Three fingers close round a vial by turning about upright axes, each 8.5 mm from the vial's centre. Datum: a finger's axis at the housing's underside, z up, in mm.

- Lower bearing: 3.15 hole, z 0 to 1.3. Upper bearing: 2.1 hole, z 8.6 to 10. Both are glass-filled plastic.
- A gear 1.8 thick sits from z 1.4 on a 3 mm shaft with a 0.5 flat, and must not climb.
- Pegs of 2.2 diameter, hanging to z −2, stop the finger at both ends of 160°.
- Below, a rubber cap of 4.2 outside and 6.1 long is pushed on. It must touch the vial 14 to 19 below the housing.
- The circle between the three caps must open to at least 23.5.
- Vial force: up to 4.4 N at each cap.
- Damp air, 4 to 40 °C. The shop needs 9,000 a year.

The opening sets the offset between shaft and gripping pin. The pin's centre must reach (23.5 + 4.2) / 2 = 13.9 mm from the vial's centre, so at least 5.4 mm from its own axis. I take 6 mm.

That makes a crank with parallel pins on two axes. Turning would need two set-ups or a joint. Metal injection moulding forms it in one piece, parted through shaft, crank and pin. The steel is 420, hardened because glass-filled bearings wear soft pins.

The crank is 2.1 mm thick, and its flanks meet the pegs. Its pin is 3.2 mm at the root and tapers with draft, ending 19.2 mm below the housing. At the cap, 4.4 N bends the root with about 20 MPa.

The upper pivot is 1.96 mm thick. It carries about 9 N and sees 54 MPa at its root, the highest stress in the piece. Between the two bearings are the flat for the gear and a 2.3 mm groove for an E-clip above it.

CAD program (CadQuery, mm):

```python
"""Finger. Shaft, crank and pin in one; the pin lies on +x. Here z = 0 lies 1.6 above the brief's datum, the housing's underside."""

import math
import cadquery as cq

DRAFT = 0.6
SHAFT_FLAT = 0.5
CLIP = (2.3, 6)
CLIP_T = 0.6
SHELL_WALL = 1.3
SHELL_H = 8.2
HEAD_DROP = 1.6
CRANK = 6
CRANK_T = 2.1
FINGER_D = 3
FINGER_END = -20.8
FINGER_PIVOT = 2
CRANK_RADII = (2.4, 1.9)
PLANET_FACE = 1.8

HEAD_FLOOR = SHELL_WALL - HEAD_DROP
CRANK_TOP, PLANET_Z = -HEAD_DROP - 0.1, HEAD_FLOOR + 0.1
FINGER_CLIP_Z = PLANET_Z + PLANET_FACE


def level(z):
    return cq.Workplane("XY", origin=(0, 0, z))


def flatted(wp, diameter, flat):
    """A round with one flat on its +x side."""
    x = diameter / 2 - flat
    y = math.sqrt(diameter**2 / 4 - x**2)
    return wp.moveTo(x, y).threePointArc((-diameter / 2, 0), (x, -y)).close()


def two_lobes(wp, r0, r1, span):
    """Outline round a circle at the origin and another at span along x."""
    c = (r0 - r1) / span
    s = math.sqrt(1 - c**2)
    return (
        wp.moveTo(r0 * c, -r0 * s)
        .lineTo(span + r1 * c, -r1 * s)
        .threePointArc((span + r1, 0), (span + r1 * c, r1 * s))
        .lineTo(r0 * c, r0 * s)
        .threePointArc((-r0, 0), (r0 * c, -r0 * s))
        .close()
    )


def groove(clip, start):
    """For an E-clip on the z axis."""
    return level(start).circle(clip[1] / 2).circle(clip[0] / 2).extrude(CLIP_T + 0.05)


under, seat_top = CRANK_TOP - CRANK_T, FINGER_CLIP_Z + CLIP_T + 1

crank = two_lobes(level(under), *CRANK_RADII, CRANK).extrude(CRANK_T)
shaft = level(CRANK_TOP).circle(FINGER_D / 2).extrude(PLANET_Z - CRANK_TOP)
seat = flatted(level(PLANET_Z), FINGER_D, SHAFT_FLAT).extrude(seat_top - PLANET_Z)
pivot = level(seat_top).circle((FINGER_PIVOT - 0.04) / 2).extrude(SHELL_H - seat_top)

pin_r, pin_length = (FINGER_D + 0.2) / 2, under - FINGER_END
pin = cq.Solid.makeCone(
    pin_r,
    pin_r - pin_length * math.tan(math.radians(DRAFT)),
    pin_length,
    pnt=cq.Vector(CRANK, 0, under),
    dir=cq.Vector(0, 0, -1),
)

result = (
    crank.union(shaft)
    .union(seat)
    .cut(groove(CLIP, FINGER_CLIP_Z))
    .union(pivot)
    .union(cq.Workplane(obj=pin))
)
```
